- Seals one half of a trolley's sheet-metal cover against dripping water.
- Datum: the trolley's middle, on its level top face. This half runs from there to the end wall at y = 500.
- Supporting faces: a flange along each side, inward to x = ±123, and a cross bridge that ends at y = 40.
- The cover is 1.52 mm steel sheet. Its flat part reaches x = ±141 and starts at y = 18. It stands 1.4 mm above the supporting faces.
- M5 screws pass through at (±90, 29), (±134, 230) and (±134, 470).
- At the end wall the cover turns down as a hood over vents, and air must pass there.
- The cover slides out endwise for service.
- 300 pieces a year.

Water has to be kept out on three sides, while the fourth must breathe. The gasket is therefore a U: two legs 18 mm wide along the flanges and a 22 mm strip across the bridge, open at the end wall. Its outline follows the cover's edge outside and the supporting faces inside, so no foam hangs into the electrics.

Foam sheet 2 mm thick is squeezed to the 1.4 mm gap, by 30%. Soft closed-cell foam then pushes back with about 30 kPa, or 0.54 N per mm of leg. Between screws 240 mm apart that would bow a 60 mm strip along the cover's edge by 1.3 mm, twice the 0.6 mm of squeeze, so midway the foam is hardly pressed and can leak. The cover's designer is therefore asked for 3.04 mm sheet in place of 1.52, at the same 1.4 mm gap: eight times as stiff, it bows by only 0.16 mm and leaves 0.44 mm of squeeze, or 22%. The gasket is drawn for that cover.

The six holes are 5.5 mm. At the legs' screws 4.2 mm of foam remains outside the hole, which keeps the seal unbroken.

It is laser cut in one piece, so there are no corner joints to leak.

CAD program (CadQuery, mm):

```python
"""Cover gasket. Along both flanges and across the bridge."""

import cadquery as cq

GASKET_T = 2
TUB_X = 173
TUB_Y = (-190, 810)
TUB_FLANGE = 50
TUB_LEN = TUB_Y[1] - TUB_Y[0]
COVER_X = 141
COVER_SCREWS = (230, 470)
COVER_START = 18
BRIDGE_W = 80
BRIDGE_SCREW = (90, 29)
COVER_SCREW_X = 134


def plate(x, start):
    return cq.Workplane("XY", origin=(0, start, 0)).box(
        2 * x, TUB_LEN / 2 - start, GASKET_T, centered=(True, False, False)
    )


COVER_HOLES = [(i * x, y) for i in (-1, 1) for x, y in (BRIDGE_SCREW, *((COVER_SCREW_X, y) for y in COVER_SCREWS))]
OPENING_X = TUB_X - TUB_FLANGE

holes = cq.Workplane("XY").pushPoints(COVER_HOLES).circle(5.5 / 2).extrude(GASKET_T)

result = plate(COVER_X, COVER_START).cut(plate(OPENING_X, BRIDGE_W / 2)).cut(holes)
```
